This is the outer end of a slide-in lithium battery of about 0.6 kg: it covers the circuit board, shows the charge, holds the button, and is what the fingers grip to pull the pack out. It closes the case for good on a 99 x 44 mm flange, which has 4 mm corners and a locating tongue 95.7 x 40.7 mm and 1.2 mm high; the board's outer face is 20.2 mm from the flange, and the button and lights need 6.4 mm more inside. Along the level centre line, measured from the flange's middle, four light bars of 2.4 x 8.8 mm stand at -25.5, -16, -6.5 and 3 mm and the 13 mm button at 23 mm; 18,000 a year, and the material must not feed a fire.

With lithium cells behind it, the face needs a flame-retardant plastic that also welds to the case, so I choose PC-ABS of class V0 and mould it. It is an open box with 1.6 mm walls. The inside is 26.6 mm deep, which leaves the button and lights their room, and the rim drops over the case's tongue with 0.05 mm to spare on each side for welding. The weld is ultrasonic. A flat rim on the flat flange would melt unevenly, and couldn't be trusted to hold when the pack is pulled. So the rim has a pointed ridge all round, which melts first and spreads over the joint; it stands midway across the rim's 1.6 mm, 0.4 mm high and 0.5 mm wide at its foot.

The front has four 2.6 x 9 mm windows and a 13.4 mm hole, so button and light bars sit in it with a small even gap. For the fingers, each narrow end has five upright grooves, 26 mm long and 0.5 mm deep. They leave 1.1 mm of wall. They are undercuts to the mould's opening direction, so each end needs a slide. The front edges are rounded by 2 mm for the hand.

The model, in FreeCAD:

```python
"""Battery face. x points out of the pack, and the face stands on the case's flange at x = 1.8 once its weld ridge has melted.
The flange's middle lies at y = 4.5, z = 0; seen from outside, y runs to the right and z up."""

import math
import FreeCAD as App
import Part
from FreeCAD import Vector

PACK_WALL = 1.8
HEAD_W, HEAD_H, HEAD_Y, HEAD_L, HEAD_WALL = 99, 44, 4.5, 30, 1.6
LIGHTS = (-21, -11.5, -2, 7.5)
LIGHT_SIZE = (2.6, 9)
BUTTON_Y = 27.5
BUTTON_D = 13
RIDGE_W, RIDGE_TIP, RIDGE_H = 0.5, 0.04, 0.4  # weld ridge on the rim: width at its foot and at its tip, height
ACROSS = App.Placement(Vector(), App.Rotation(Vector(1, 0, 0), 90))  # sketch in x and z, normal -y
ALONG = App.Placement(Vector(), App.Rotation(Vector(1, 1, 1), 120))  # sketch in y and z, normal +x


def oblong(w, h, r, at=(0, 0), level=0):
    """A rounded rectangle about at, drawn in XY at height level."""
    arcs = []
    for k, (i, j) in enumerate([(1, 1), (-1, 1), (-1, -1), (1, -1)]):
        centre = Vector(at[0] + i * (w / 2 - r), at[1] + j * (h / 2 - r), level)
        arcs.append(Part.makeCircle(r, centre, Vector(0, 0, 1), 90 * k, 90 * (k + 1)))
    edges = []
    for arc, following in zip(arcs, [*arcs[1:], arcs[0]]):
        edges.append(arc)
        edges.append(Part.makeLine(arc.valueAt(arc.LastParameter), following.valueAt(following.FirstParameter)))
    return Part.Wire(edges)


def prism(w, h, r, at, start, end, draft=0, on=ALONG):
    """A rounded rectangle drawn out along the plane's normal; with draft it narrows from start to end."""
    if draft:
        inset = abs(end - start) * math.tan(math.radians(draft))
        foot = oblong(w, h, r, at, start)
        tip = oblong(w - 2 * inset, h - 2 * inset, r - inset, at, end)
        solid = Part.makeLoft([foot, tip], True, True)
    else:
        solid = Part.Face(oblong(w, h, r, at, min(start, end))).extrude(Vector(0, 0, abs(end - start)))
    return solid.transformed(on.toMatrix())


HEAD_LEFT = HEAD_Y - HEAD_W / 2
HEAD_RIGHT = HEAD_Y + HEAD_W / 2
LIGHT_WINDOWS = [(y, 0) for y in LIGHTS]
GRIP_GROOVES = [7 + 3.5 * k for k in range(5)]

inside = HEAD_L - HEAD_WALL
rim_w, rim_h, rim_r = HEAD_W - HEAD_WALL, HEAD_H - HEAD_WALL, 4 - HEAD_WALL / 2  # along the middle of the rim
ridge_slope = math.degrees(math.atan((RIDGE_W - RIDGE_TIP) / 2 / RIDGE_H))

face = prism(HEAD_W, HEAD_H, 4, (HEAD_Y, 0), PACK_WALL, HEAD_L, 1)
face = face.makeFillet(2, [e for e in face.Edges if e.CenterOfMass.x > HEAD_L - 0.01])

# weld ridge, which melts into the case's flange: its outer slope, then its inner one
face = face.fuse(prism(rim_w + RIDGE_W, rim_h + RIDGE_W, rim_r + RIDGE_W / 2, (HEAD_Y, 0), PACK_WALL, PACK_WALL - RIDGE_H, ridge_slope)).removeSplitter()
face = face.cut(prism(rim_w - RIDGE_TIP, rim_h - RIDGE_TIP, rim_r - RIDGE_TIP / 2, (HEAD_Y, 0), PACK_WALL - RIDGE_H, PACK_WALL, ridge_slope))
face = face.cut(prism(HEAD_W - 2 * HEAD_WALL, HEAD_H - 2 * HEAD_WALL, 2.4, (HEAD_Y, 0), PACK_WALL, inside, 1))

pockets = [Part.makeCylinder((BUTTON_D + 0.4) / 2, HEAD_WALL, Vector(inside, BUTTON_Y, 0), Vector(1, 0, 0))]
pockets += [prism(*LIGHT_SIZE, 1, at, inside, HEAD_L) for at in LIGHT_WINDOWS]
for side, edge in ((-1, HEAD_LEFT), (1, HEAD_RIGHT)):  # finger grips
    for x in GRIP_GROOVES:
        floor = edge - side * (0.5 + (x - PACK_WALL) * math.tan(math.radians(1)))
        pockets.append(prism(1.8, 26, 0.6, (x, 0), -floor, -edge - side, on=ACROSS))
face = face.cut(pockets)

result = face.removeSplitter()
Part.show(result)
```
